In a two-column press for coin cells, the top member takes the upper die's thrust into the columns: 13.2 kN at the highest setting, 15.8 kN in a fault. From the middle of its underside, the 20 mm columns stand at x ±68, enter 2 mm and have M8 threads in their ends; the die's 28 mm shank pushes upward at height 13 and has a locking groove at height 8.5, to be released from the front, while a 10 mm knock-out pin runs up the axis into an ejector housing that stands on top with four M5 screws on a 38 mm circle. The guard leaves 220 x 135 mm, and its roof has a 70 mm hole above the axis, from which the member must screen the dies against fingertips; electrolyte is wiped off with alcohol, and 300 are needed a year.

This is a beam loaded in the middle: 13.24 kN × 136 / 4 = 450 N m. At 18 mm thick and 70 wide, the middle section keeps about 2,800 mm³ for its stretched top and 2,300 for its underside after the die seat and the holes for knock-out pin and lock screw, so it sees near 160 MPa above and 200 below, and perhaps 400 at the rim of the knock-out pin's hole. Plain C45 would yield there. Tempered 42CrMo4 yields at some 750 MPa, which also covers the fault load.

The die's shank bears on the floor of a 13 mm deep seat. The 5 mm left above it is sheared at 13,240 / (π × 28 × 5) = 30 MPa. A 10.5 mm hole in this floor passes the knock-out pin.

The 70 mm width covers the hole in the roof. A hole from the front face reaches the die's groove: its first 12 mm are threaded M8 for the lock screw, and the rest is a plain 6.8 mm way for a brass pin, which the screw presses into the groove. The ejector housing's four M5 holes, 7 mm deep, stand at 45° to the part's length. With one of them straight in front, it would break 0.9 mm into this way, where a burr can jam the pin; at 45°, over 7 mm of steel stands between them, and the holes also leave the middle section. The round housing turns with them.

It is milled from bar, with die seat and column recesses bored in one set-up, because they line up the dies. Chrome plating resists electrolyte.

The model, in FreeCAD:

```python
"""Crosshead."""

import math
import FreeCAD as App
import Part
from FreeCAD import Vector

TAP_DRILL = {2: 1.6, 3: 2.5, 4: 3.3, 5: 4.2, 6: 5, 8: 6.8}
CLEARANCE = {2: 2.4, 3: 3.4, 4: 4.5, 5: 5.5, 6: 6.6, 8: 9}
COUNTERBORE = {5: (10, 5.5), 6: (11, 7), 8: (14, 8.5)}  # diameter, depth
CAP, PAN, DOME, SUNK, GRUB = "ISO4762", "ISO7045", "ISO7380", "ISO10642", "ISO4026"
SCREWS = {  # standard, thread, length
    "Side screw": (PAN, 3, 6), "Panel screw": (PAN, 3, 6), "Foot screw": (PAN, 4, 12), "Standoff screw": (PAN, 3, 6), "Board screw": (PAN, 3, 6),
    "Base screw": (CAP, 5, 16), "Column screw": (CAP, 8, 20), "Crosshead screw": (CAP, 8, 20), "Collar screw": (CAP, 6, 20),
    "Case screw": (CAP, 6, 30), "Housing screw": (CAP, 4, 12), "Cover screw": (CAP, 3, 8), "Motor screw": (DOME, 4, 12), "Bond screw": (PAN, 4, 10),
    "Wheel screw": (CAP, 5, 20), "Motor plate screw": (CAP, 5, 16), "Hatch screw": (PAN, 3, 6),
    "Flange screw": (CAP, 5, 20), "Bracket screw": (CAP, 4, 8), "Switch screw": (PAN, 2, 10), "Die lock screw": (CAP, 8, 20), "Ejector housing screw": (CAP, 5, 20),
    "Post screw": (CAP, 5, 20), "Shelf screw": (SUNK, 3, 8), "Interlock screw": (PAN, 2, 10), "Interlock setting screw": (PAN, 2, 14), "Strip screw": (PAN, 3, 6),
    "Hood screw": (PAN, 3, 10), "Hinge screw": (PAN, 3, 12), "Bolt plate screw": (PAN, 3, 12), "Keeper screw": (PAN, 3, 12),
    "Knob set screw": (GRUB, 3, 8), "Dog set screw": (GRUB, 4, 5), "Core set screw": (GRUB, 5, 10),
}
EDGE = 0.5
COLUMN_D = 20
COLUMN_X = 68
COLUMN_RECESS = 2
COLUMNS = [(-COLUMN_X, 0), (COLUMN_X, 0)]
YOKE_L, YOKE_W = 196, 70  # outline, with round ends
CROSSHEAD_T = 18
SHANK_D = 28
SHANK_SEAT = 13
DIE_LOCK_H, DIE_LOCK_TAP = 8.5, 12
LOCK_PIN_WAY = TAP_DRILL[8]
TOWER_PCD = 38
TOWER_TAP_DEPTH = 7
KNOCK_WAY = 10.5
UP, DOWN, BACK = Vector(0, 0, 1), Vector(0, 0, -1), Vector(0, 1, 0)


def ring_of(pcd, start=0):
    """Four places on a bolt circle."""
    return [(pcd / 2 * math.cos(math.radians(start + 90 * k)), pcd / 2 * math.sin(math.radians(start + 90 * k))) for k in range(4)]


def on_level(z, places):
    return [Vector(x, y, z) for x, y in places]


r = YOKE_W / 2
x = YOKE_L / 2 - r
outline = Part.Wire([
    Part.LineSegment(Vector(-x, -r, 0), Vector(x, -r, 0)).toShape(),
    Part.Arc(Vector(x, -r, 0), Vector(x + r, 0, 0), Vector(x, r, 0)).toShape(),
    Part.LineSegment(Vector(x, r, 0), Vector(-x, r, 0)).toShape(),
    Part.Arc(Vector(-x, r, 0), Vector(-x - r, 0, 0), Vector(-x, -r, 0)).toShape(),
])
head = Part.Face(outline).extrude(Vector(0, 0, CROSSHEAD_T))
head = head.cut(Part.makeCylinder(SHANK_D / 2, SHANK_SEAT))  # the upper die's shank bears on this floor
rims = [e for e in head.Edges if e.CenterOfMass.z < 0.001 or e.CenterOfMass.z > CROSSHEAD_T - 0.001]
head = head.makeChamfer(EDGE, rims)

holes = [Part.makeCylinder(KNOCK_WAY / 2, CROSSHEAD_T)]
for p in on_level(0, COLUMNS):
    holes.append(Part.makeCylinder(COLUMN_D / 2, COLUMN_RECESS, p, UP))
for p in on_level(CROSSHEAD_T, COLUMNS):
    holes.append(Part.makeCylinder(CLEARANCE[8] / 2, CROSSHEAD_T, p, DOWN))
    holes.append(Part.makeCylinder(COUNTERBORE[8][0] / 2, COUNTERBORE[8][1], p, DOWN))
for p in on_level(CROSSHEAD_T, ring_of(TOWER_PCD, 45)):  # clear of the lock pin's way
    holes.append(Part.makeCylinder(5 / 2, TOWER_TAP_DEPTH, p, DOWN))
lock = Vector(0, -YOKE_W / 2, DIE_LOCK_H)
holes.append(Part.makeCylinder(LOCK_PIN_WAY / 2, YOKE_W / 2, lock, BACK))
holes.append(Part.makeCylinder(SCREWS["Die lock screw"][1] / 2, DIE_LOCK_TAP, lock, BACK))
for hole in holes:
    head = head.cut(hole)

result = head
Part.show(result)
```
